One suction hose has to feed four gripper bars lying side by side, and pass air on to a fifth through a second hose. The bars' flat tops have 40 mm ports in one line, at 0, 138, 276 and 536 mm from the first. At each port are two M6 threads: seen from above, looking along the line from the first port, one is 27 mm to the left and 32 mm back, and the other 27 mm to the right and 32 mm on. A 1 mm rubber gasket seals each port to the duct. Hose stubs with 39.8 mm spigots, 58 mm collars, 50 mm necks and a 34 mm bore stand on top at 56 and 198 mm. Fittings limit the width to 55 mm each side of the port line. Vacuum is 0.3 bar. It rides on a fast robot, so weight counts. Screw force mustn't squash it or spoil the airtightness. 500 a year.

A straight duct with ports in two faces is a length of tube: 6063-T6, 80 x 50 x 4 mm, sawn to 640 mm and ported on the mill. It runs 52 mm past the outer ports, which leaves room for a push-in plug at each end.

Inside it is 72 x 42 mm, or 3,024 mm², over three times the stub's 908 mm², so the far bar isn't throttled by the duct. The vacuum bends the wide wall to about 7 MPa. The width comes from the screws: at 27 mm off centre, a 12 mm spacer still clears the side wall by 3 mm.

Screws through both walls would squeeze the tube. So the floor has 6.6 mm holes and the roof 12.2 mm ones. A spacer tube passes the roof, stands on the floor and carries the screw head. Only the floor is clamped, and the spacer is bonded in to seal the roof. The stubs drop into 40 mm holes and are welded round. With a 58 mm collar the first stub's weld doesn't fit: the collar ends 1 mm from the nearest spacer hole, and a 3 mm fillet needs three times that. Ports, screws and stubs all have fixed places, so the stubs' designer is asked to turn the collars down to the necks' 50 mm. That leaves 5 mm for the weld, and the stub still rests on 5 mm of roof all round its hole.

CAD program (CadQuery, mm):

```python
"""Manifold. It lies along y with its underside on z = 0. The first port is at y = -138, and y = 0 is the second."""

import cadquery as cq

CLEAR = {3: 3.4, 4: 4.5, 5: 5.5, 6: 6.6, 8: 9, 10: 11, 12: 13.5, 16: 17.5}
BAR_Y = (-398, -138, 0, 138, 398)
DUCT = (80, 50, 4)
DUCT_SPOTS = [(-27, -32), (27, 32)]
DUCT_PORT = 40
DUCT_SPACER = (6.4, 12, 50)
MANIFOLD_Y = (-190, 450)
MANIFOLD_STUBS = (-82, 60)


def tube(w, h, wall, y0, y1):
    """A rectangular tube along y that lies on z = 0."""
    return (
        cq.Workplane("XZ", origin=(0, y0, h / 2))
        .rect(w, h)
        .rect(w - 2 * wall, h - 2 * wall)
        .extrude(y0 - y1)
    )


def duct_cuts(duct, bars, stubs):
    """A vacuum duct has a port and two screws over each bar, and a seat for each hose stub. The screws clamp its floor through spacers that pass its roof."""
    _, h, wall = DUCT
    spots = [(x, y + dy) for y in bars for x, dy in DUCT_SPOTS]
    return (
        duct
        .copyWorkplane(cq.Workplane("XY", origin=(0, 0, h)))
        .pushPoints([(0, y) for y in stubs]).circle(DUCT_PORT / 2).cutBlind(-wall)
        .copyWorkplane(cq.Workplane("XY", origin=(0, 0, h)))
        .pushPoints(spots).circle((DUCT_SPACER[1] + 0.2) / 2).cutBlind(-wall)
        .copyWorkplane(cq.Workplane("XY"))
        .pushPoints([(0, y) for y in bars]).circle(DUCT_PORT / 2).cutBlind(wall)
        .copyWorkplane(cq.Workplane("XY"))
        .pushPoints(spots).circle(CLEAR[6] / 2).cutBlind(wall)
    )


result = duct_cuts(tube(*DUCT, *MANIFOLD_Y), BAR_Y[1:], MANIFOLD_STUBS)
```
